A mixer's display sits on a circuit board, under an opening in the metal top. Design the dark frame that fills the space between them, hides the display's edges and carries the window.

Heights are from the board's upper face; everything is centred on the display.

- Display: 36 x 17 mm, 8 mm high. An area of 28 x 13 mm must stay visible.
- Metal top: underside at 10 mm, 1.5 mm thick, with an opening of 37 x 18 mm.
- Window: 34 x 15 x 1.5 mm, corners 1 mm, its face flush with the metal top.
- Free board area: 48 x 26 mm.

The top is lowered over the frame blind, so the frame must find the opening by itself. It carries only light finger pressure. Quantity: 4,000 a year.

The shape combines a skirt, a rim and a ledge, which one ABS moulding gives without undercuts.

The skirt is 40 x 21 mm at the board and 10 mm high, so it fills the height between board and top. It is wider than the opening by about 1.3 mm a side at its upper end, which traps the frame. Its 1.5 mm walls stand round the display with 0.5 mm a side at the board, so the display locates the frame.

The rim starts at 36.7 x 17.7 mm, 0.15 mm a side inside the opening. It leans in by 10°, and this taper guides it as the top comes down.

The window drops into a pocket 1.5 mm deep, with 0.15 mm of room a side, and is held by double-sided tape 0.1 mm thick. As drawn, the tape lifts its face 0.1 mm above the metal top, so it misses flush; the pocket must become 1.6 mm deep, which leaves 1.4 mm of ledge. Its ledge is 1.5 mm thick and stays 0.5 mm above the display, so finger pressure goes into the skirt. The ledge leaves 28 x 13 mm open, with 3 mm at the ends and 1 mm along the sides to carry the window.

The part in CadQuery (millimetres):

```python
"""Bezel."""

import cadquery as cq

COVER_T = 1.5
POST_H = 10
DRAFT = 1
DISPLAY_HOLE, VIEW = (37, 18), (28, 13)
BEZEL, BEZEL_WALL, BEZEL_PLAY, BEZEL_LEAD = (40, 21), 1.5, 0.3, 10  # the display locates its skirt; its rim leans in by 10 degrees to find the opening
PANE, PANE_T, PANE_CORNER = (34, 15), 1.5, 1


def drafted(length, width, corner, height, angle=DRAFT):
    """A block with round corners that narrows upward."""
    return (
        cq.Workplane("XY")
        .rect(length, width)
        .extrude(height, taper=angle)
        .edges("not #Z")
        .fillet(corner)
    )


def rounded(length, width, corner):
    """A rectangle with round corners."""
    return cq.Sketch().rect(length, width).vertices().fillet(corner)


top = cq.Workplane("XY", origin=(0, 0, POST_H))

skirt = drafted(*BEZEL, 2, POST_H)  # skirt that stands on the board
rim = top.placeSketch(
    rounded(*[s - BEZEL_PLAY for s in DISPLAY_HOLE], 0.6)
).extrude(COVER_T, taper=BEZEL_LEAD)
cavity = (
    drafted(*[s - 2 * BEZEL_WALL for s in BEZEL], 0.8, POST_H - BEZEL_WALL)
    .faces(">Z")
    .edges()
    .fillet(0.5)
)
# the pane is taped to a ledge
pane = top.placeSketch(
    rounded(*[s + BEZEL_PLAY for s in PANE], PANE_CORNER)
).extrude(PANE_T, taper=-DRAFT)
view = top.placeSketch(rounded(*VIEW, 0.4)).extrude(-BEZEL_WALL, taper=-DRAFT)

result = skirt.union(rim).cut(cavity).cut(pane).cut(view)
```
